- Job: stands out from the skirt of a mower's round deck and carries one pivot of a swinging wheel frame.
- Datum: pivot axis. X points away from the deck, Y down, Z outboard from the face toward the frame.
- Deck: aluminium, vertical axis at X −313, Z −157.5; outer radius 290, top at Y −3, rim at Y 78, shoulder radius 40.
- Pivot bush: 20 mm outside, entering from Z 0, with a 26 mm flange on that face; it reaches to Z 11.
- Room: a clamped washer turns at Z 11.5. On the side away from the deck, the frame's gear case sweeps past 25 mm from the pivot axis.
- Loads at the pivot: 1.2 kN along X, 280 N upright, 280 N along the axis, with bumps on top.
- Outdoors, wet grass and stones.
- 120 a year.

The side load along the pivot axis bends the lug about its thin direction, so it sets the thickness. The lug joins the skirt over about 55 mm of height, some 73 mm from the pivot. At 10 mm thick, 280 N gives 20 N m and about 22 MPa there. The 1.2 kN along X acts some 40 mm above the middle of the joint and adds 12 MPa, the upright 280 N another 4: about 38 MPa in all. That leaves room for bumps even where welding has softened the metal, to a yield strength of about 65 MPa.

I choose 5052 aluminium plate, because it welds to the deck. The outline is laser-cut. Its back edge is then coped to the deck's 290 mm radius and rounded shoulder, so that the joint closes along its whole length.

The nose has an 18 mm radius: 8 mm of metal round the 20 mm bore, and 7 mm of air to the passing gear case. From there the lug deepens toward the skirt, down to 10 mm above the rim, with a hollowed lower edge. The bore has a 0.5 mm lead-in on the side where the bush enters.

The part in build123d (millimetres):

```python
"""Mirrored pivot lug."""

import math
from build123d import *

LEAD_IN = 0.5
PIVOT_OD = 20  # outside diameter
PIVOT_T = 3  # flange thickness
DECK_R = 290
DECK_SHOULDER = 40
DECK_TOP, DECK_RIM = 125, 44  # above the floor, at a cut of 49
PIVOT_Y = 313
PIVOT_Z = 122
PLATE_X = 152
PIVOT_PLAY = 0.5
PIVOT_SHIM = (8.4, 24, 2)  # peeled or doubled, 0 to 4 a side, to suit the welded widths of deck and frame
LUG_T, LUG_NOSE = 10, 18
LUG_X = PLATE_X + PIVOT_SHIM[2] + PIVOT_PLAY + PIVOT_T
LUG_BACK = [(-66, 16), (-92, -26), (-92, -68), (-60, -68)]  # the deck cuts this edge
LUG_THROAT = [(-60, -68), (-52, -36), (-24, -LUG_NOSE)]


def turned(*profile):
    """Half a round piece's section, as (radius, z) corners, for revolving about Z."""
    with BuildSketch(Plane.XZ) as section:
        Polygon(*profile, align=None)
    return section.sketch


def bore_section(d, mouth, floor):
    """A seat from its mouth to its floor, with a lead-in."""
    way = math.copysign(LEAD_IN, floor - mouth)
    return turned((0, mouth), (d / 2 + LEAD_IN, mouth), (d / 2, mouth + way), (d / 2, floor), (0, floor))


def deck_section(inset):
    """Half the section of the deck's outside, or of the room in it; the top lies on z = 0."""
    with BuildSketch(Plane.XZ) as section:
        with Locations((0, -inset)):
            Rectangle(DECK_R - inset, DECK_TOP - DECK_RIM - inset, align=(Align.MIN, Align.MAX))
        fillet(section.vertices().group_by(Axis.X)[-1].sort_by(Axis.Y)[-1], DECK_SHOULDER - inset)
    return section.sketch


def lug_outline():
    with BuildSketch() as outline:
        with BuildLine():
            Polyline((0, LUG_NOSE), *LUG_BACK)
            ThreePointArc(*LUG_THROAT)
            Line(LUG_THROAT[-1], (0, -LUG_NOSE))
            ThreePointArc((0, -LUG_NOSE), (LUG_NOSE, 0), (0, LUG_NOSE))
        make_face()
    return outline.sketch


def make_pivot_lug():
    deck_place = Plane((-PIVOT_Y, DECK_TOP - PIVOT_Z, -LUG_X), (0, 0, 1), (0, 1, 0))
    with BuildPart() as lug:
        extrude(lug_outline(), amount=LUG_T)
        revolve(deck_place * deck_section(0), Axis(deck_place.origin, deck_place.z_dir), mode=Mode.SUBTRACT)  # coped to the skirt
        revolve(bore_section(PIVOT_OD, 0, LUG_T), Axis.Z, mode=Mode.SUBTRACT)
    return lug.part


with BuildPart() as lug:
    add(make_pivot_lug())
    mirror(about=Plane.XZ, mode=Mode.REPLACE)

result = lug.part
```
